The side walls of our belt conveyor stop level with the roller axes. At the discharge end, on the motor's side, a cap must carry the wall on round the roller and keep hands out of the nip.

Measure from the wall's inner face, its underside and the roller axis, which is 80 mm up. The wall is 25 mm thick and 220 mm high; above 130 mm its outer face curves inward at R250. It offers a 4.1 mm dowel hole, 10 mm out and 165 mm up, and two M5 threads in its inner face, 28 and 50 mm behind the axis and 17.5 mm up.

The roller holder's round nose, 43.6 mm high, reaches 42 mm past the axis and 22.1 mm out. A turning sleeve of 25 mm diameter leaves through the joint, on the axis. The belt sweeps a 53 mm radius; its lower run passes 28.6 mm up.

The cap may reach 200 mm past the axis. Expect oil and knocks from 15 kg parts. Yearly: 100, plus 100 of the same hand without the sleeve.

With 200 castings a year of one hand, a sand pattern pays, while milling this curved wedge from solid would turn most of the block into chips. The cap is A356, milled at its joints and powder-coated.

It starts 25 mm thick at the joint, continues the wall's R250 curve, and reaches 86 mm past the axis, 33 mm beyond the belt's sweep. Faces lean 1.2° so that the pattern leaves the sand nose last. The pocket and the tongue's free face are drawn without lean, so the pattern leaves stock there and they are milled too.

A tongue 60 mm long, 25 mm high and 8 mm thick lies on the wall's inner face and takes the two M5 screws. Its top stays 3.6 mm under the belt's lower run. A rib along the lower edge joins it to the wedge. A 4 mm dowel hole, 10 mm deep, lines up the upper part.

The pocket for the holder's nose is 44 mm high and 43 mm long, which leaves 1 mm at the tip. Half of a 28 mm hole in the joint edge clears the turning sleeve by 1.5 mm.

CAD program (build123d, mm):

```python
"""Drive end cap."""

import math
from functools import cache
from build123d import *

SIDE_T = 25
SIDE_H = 220
CROWN_V = 130
CROWN_R = 250
WALL = 2.7
AXIS_V = 80
CHANNEL_H = 44
DOWEL = (10, 165)
CAP_NOSE, CAP_R, CAP_HEEL_R, CAP_TAPER, CAP_EDGE_R, CAP_RIB_V = 86, 143, 58, 7, 2, 21
CAP_DRAFT = 1.2  # the pattern leaves the sand nose last
TONGUE_L, TONGUE_H, TONGUE_T, TONGUE_R = 60, 25, 8, 3
TONGUE_SCREWS = (28, 50)
TONGUE_SCREW_V = 17.5
TONGUE_HOLE = 6
DOWEL_D = 4
DOWEL_DEEP = 10
SHAFT_PASSAGE = 28
POCKET_L = 43
CUT = Mode.SUBTRACT


def facing(point, way, x_dir=None):
    """A place at point whose z axis runs along way."""
    return Plane(origin=point, z_dir=way, x_dir=x_dir).location


def area(x0, x1, y0, y1, radius=0):
    """A rectangle between two pairs of coordinates."""
    with BuildSketch() as sketch:
        with Locations(((x0 + x1) / 2, (y0 + y1) / 2)):
            if radius:
                RectangleRounded(x1 - x0, y1 - y0, radius)
            else:
                Rectangle(x1 - x0, y1 - y0)
    return sketch.sketch


def mirrored(piece, plane):
    with BuildPart() as other:
        add(piece)
        mirror(about=plane, mode=Mode.REPLACE)
    return other.part


CAP_LEAN = math.tan(math.radians(CAP_DRAFT))


def end_cap_outline():
    centre_v = SIDE_H - math.sqrt(CAP_R**2 - (CAP_R - CAP_NOSE) ** 2)
    rise = CAP_LEAN * CAP_HEEL_R
    heel = CAP_NOSE - CAP_R + math.sqrt(CAP_R**2 - (centre_v - rise) ** 2)
    with BuildSketch() as outline:
        with BuildLine():
            Polyline((0, SIDE_H), (0, 0), (heel, rise))
            RadiusArc((0, SIDE_H), (heel, rise), CAP_R)
        make_face()
        fillet(outline.vertices().sort_by(Axis.X)[-1], CAP_HEEL_R)
    return Plane.YZ * outline.sketch


@cache
def end_cap_wedge():
    """What is cast ahead of the joint face: the side profile's face carried on round the roller, and a rib along the lower edge."""
    outline, nose = end_cap_outline(), CAP_NOSE + 1
    taper = nose * math.tan(math.radians(CAP_TAPER))
    with BuildSketch(Plane.XZ) as beyond:
        add(area(0, 2 * SIDE_T, -1, SIDE_H + 1))
        add(area(0, SIDE_T, -1, CROWN_V), mode=CUT)
        with Locations((SIDE_T - CROWN_R, CROWN_V)):
            Circle(CROWN_R, mode=CUT)
    with BuildPart() as rib:
        extrude(outline, amount=SIDE_T, both=True)
        with BuildSketch():
            Polygon((-TONGUE_T, 0), (taper + CAP_EDGE_R, 0), (taper + CAP_EDGE_R, nose), (taper, nose), (-TONGUE_T, TONGUE_T), align=None)
        extrude(amount=AXIS_V, mode=Mode.INTERSECT)
        split(bisect_by=Plane((-TONGUE_T, 0, CAP_RIB_V), z_dir=(-1, (taper + TONGUE_T) / nose + CAP_LEAN, 1)), keep=Keep.BOTTOM)  # its top slopes at 45 degrees
    with BuildPart() as wedge:
        extrude(outline, amount=SIDE_T + 1, dir=(1, 0, 0))
        extrude(beyond.sketch, amount=nose, dir=(-CAP_LEAN, 1, 0), mode=CUT)  # outer face and crown
        with BuildSketch():
            Polygon((0, 0), (taper, nose), (0, nose), align=None)
        extrude(amount=SIDE_H, mode=CUT)  # the inner face opens toward the nose
        rim = [face for face in wedge.faces() if abs(face.normal_at().X) < 0.01 and face.center().Y > 1]
        fillet([edge for face in rim for edge in face.edges() if abs(edge.tangent_at(0.5).X) < 0.9], CAP_EDGE_R)
        add(rib.part)
    return wedge.part


def tongue_outline():
    with BuildSketch() as outline:
        Polygon((0, 0), (0, TONGUE_H), (-TONGUE_L, TONGUE_H - CAP_LEAN * TONGUE_L), (-TONGUE_L, CAP_LEAN * TONGUE_L), align=None)
        fillet(outline.vertices().group_by(Axis.X)[0], TONGUE_R)
    return Plane.YZ * outline.sketch


def nose_pocket():
    """Takes the holder's nose."""
    with BuildSketch() as pocket:
        with Locations((0, AXIS_V)):
            SlotOverall(2 * POCKET_L, CHANNEL_H)
    return Plane.YZ * pocket.sketch


@cache
def make_end_cap_a():
    """It lies against the profile's end at y = 0, and its tongue against the profile's inner face."""
    wedge, tongue, pocket = end_cap_wedge(), tongue_outline(), nose_pocket()
    with BuildPart() as cap:
        add(wedge)
        extrude(tongue, amount=TONGUE_T, dir=(-1, 0, 0))
        extrude(pocket, amount=SIDE_T - WALL, dir=(1, 0, 0), mode=CUT)
        with Locations(*[facing((0, -y, TONGUE_SCREW_V), (1, 0, 0)) for y in TONGUE_SCREWS]):
            Hole(TONGUE_HOLE / 2)
        with Locations(facing((DOWEL[0], 0, DOWEL[1]), (0, -1, 0))):
            Hole(DOWEL_D / 2, DOWEL_DEEP)
    return cap.part


def make_end_cap_b():
    return mirrored(make_end_cap_a(), Plane.XZ)


with BuildPart() as cap:
    add(make_end_cap_b())
    with Locations(facing((SIDE_T, 0, AXIS_V), (1, 0, 0))):
        Hole(SHAFT_PASSAGE / 2)  # the drive shaft passes

result = cap.part
```
